A servo module's driver board needs a removable lid that also cools its power bridge. Heights count outward from the housing's rim.

- Housing: 69 mm across, with a flat 32 mm below the axis; locating bore 66.5 mm, 0.8 mm deep. Under that bore its room is 64 mm across, less a 2 mm wall at the flat and four diagonal ribs 8 mm wide. The ribs hold the threads for all eight screws, and their tops lie at -0.8.
- Fixing: four M2.5 screws on a 62 mm circle at 45 degrees, heads 4.5 × 2.5 mm, not standing proud.
- Four M4 mounting screws pass through on a 30 mm square.
- Bridge: its thermal pad starts at -0.2, is 2 mm thick when free and wants a fifth of squeeze. It is 8.5 mm wide and 17.5 mm high, centred 10.15 mm right of the axis, seen from outside, and 0.5 mm below it.
- Address switch: 5.4 × 6.4 mm, top at 1.4, centred 7.8 mm above the axis. It must be reached with the lid on.
- Set-up socket: 5 mm wide, top at 1.85, beside the flat. It lies straight below the axis, from 26.65 to 30.9 mm, and its plug goes in through the flat.
- Outer face no higher than 4 mm.
- Indoor use; 1,500 a year.

Because the lid is also the heat sink, it is 6061-T6, turned from bar, milled and anodised. It is milled from outside while still solid and pocketed last.

The rim is 3 mm thick. A 66.4 mm register centres it in the housing with 0.1 mm of play. The pocket's ceiling lies at 1.4 mm, which squeezes the pad to 1.6 mm and leaves a 1.6 mm skin. Over the set-up socket the pocket goes deeper, to 2.2 mm, for 0.35 mm of clearance; the skin there is 0.8 mm.

Ribs remain under both screw patterns, so tightening does not bend the thin skin. Counterbores 2.6 mm deep sink the 2.5 mm heads. The mounting screws have 4.2 mm holes.

A 6.6 × 7.2 mm window exposes the top of the switch. It is open, which suits dry indoor use.

The part in CadQuery (millimetres):

```python
"""Rear cover. z points outward and y up; the housing's rim, from which the brief counts heights, lies at z = 10."""

import math
import cadquery as cq

HOUSING_D, HOUSING_H = 69, 10
COVER_T = 3
FLAT_Y = 32  # connector flat, under the axis
CHAMFER = 0.5
LEAD_IN = 0.3
EDGE = 0.15
MOUNT_SQUARE, MOUNT_HOLE_D, MOUNT_MOUTH_D = 30, 4.2, 5.3
COVER_PCD, COVER_BORE_D, COVER_BORE_DEEP = 62, 5, 2.6
WINDOW_W, WINDOW_H, WINDOW_R, WINDOW_Y = 6.6, 7.2, 0.8, 7.8
REAR_Z = HOUSING_H + COVER_T
M2_5_CLOSE = 2.7
CAVITY_D, FLAT_WALL, CAVITY_R = 64, 2, 3.2
RIB_W = 8
REGISTER_D, REGISTER_DEEP, REGISTER_PLAY = 66.5, 0.8, 0.1
RIB_Z = HOUSING_H - REGISTER_DEEP
POCKET_Z = 11.4
PORT_W, PORT_Y, PORT_Z, PORT_R = 6.6, 25.5, 12.2, 1.6  # room in the cover for the set-up socket


def circle_of(pcd, count, start=0):
    return [(pcd / 2 * math.cos(a), pcd / 2 * math.sin(a)) for a in (math.radians(start + 360 * k / count) for k in range(count))]


MOUNT_AT = circle_of(MOUNT_SQUARE * math.sqrt(2), 4, 45)
COVER_AT = circle_of(COVER_PCD, 4, 45)
HOUSING_R = HOUSING_D / 2
REGISTER_R = (REGISTER_D - REGISTER_PLAY) / 2
COVER_SECTION = [
    (0, REAR_Z), (HOUSING_R - CHAMFER, REAR_Z), (HOUSING_R, REAR_Z - CHAMFER),
    (HOUSING_R, HOUSING_H + EDGE), (HOUSING_R - EDGE, HOUSING_H), (REGISTER_R, HOUSING_H),
    (REGISTER_R, RIB_Z + LEAD_IN), (REGISTER_R - LEAD_IN, RIB_Z), (0, RIB_Z)]


def clover():
    """Room of the driver: the housing's bore, less its flat and the four ribs that carry the rear threads."""
    deep = POCKET_Z - RIB_Z
    return (
        cq.Workplane("XY", origin=(0, 0, RIB_Z))
        .circle(CAVITY_D / 2)
        .extrude(deep)
        .moveTo(0, -FLAT_Y + FLAT_WALL - FLAT_Y / 2)
        .rect(CAVITY_D, FLAT_Y)
        .cutBlind(deep)
        .polarArray(math.hypot(*MOUNT_AT[0]) + FLAT_Y / 2, 45, 360, len(MOUNT_AT))
        .slot2D(FLAT_Y + RIB_W, RIB_W)
        .cutBlind(deep)
        # corners between ribs and bore
        .edges("|Z")
        .filter(lambda e: math.hypot(e.Center().x, e.Center().y) > CAVITY_D / 2 - 1
                and 1 < abs(e.Center().y) < FLAT_Y - FLAT_WALL - 1)
        .fillet(CAVITY_R)
    )


# connector flat, with its broken edge
flat = (
    cq.Workplane("YZ")
    .polyline([(-FLAT_Y, RIB_Z), (-FLAT_Y, REAR_Z - LEAD_IN), (-FLAT_Y + LEAD_IN, REAR_Z), (-HOUSING_D, REAR_Z), (-HOUSING_D, RIB_Z)])
    .close()
    .extrude(HOUSING_D / 2, both=True)
)

port = (
    cq.Workplane("XY", origin=(0, -PORT_Y - PORT_W, RIB_Z))
    .rect(PORT_W, 2 * PORT_W)
    .extrude(PORT_Z - RIB_Z)
    .edges("|Z")
    .fillet(PORT_R)
)

# switch window
window = (
    cq.Workplane("XY", origin=(0, WINDOW_Y, POCKET_Z))
    .rect(WINDOW_W, WINDOW_H)
    .extrude(COVER_T)
    .edges("|Z")
    .fillet(WINDOW_R)
)

cover = (
    cq.Workplane("XZ")
    .polyline(COVER_SECTION)
    .close()
    .revolve(360, (0, 0, 0), (0, 1, 0))
    .cut(flat)
    .cut(clover())
    .cut(port)
    .cut(window)
)

cover = (
    cover.faces(">Z")
    .workplane(origin=(0, 0, REAR_Z))
    .pushPoints(MOUNT_AT)
    .cskHole(MOUNT_HOLE_D, MOUNT_MOUTH_D, 90)
    .pushPoints(COVER_AT)
    .hole(M2_5_CLOSE)
    .pushPoints(COVER_AT)
    .cskHole(COVER_BORE_D, COVER_BORE_D + 2 * EDGE, 90, COVER_BORE_DEEP)
)

result = cover
```
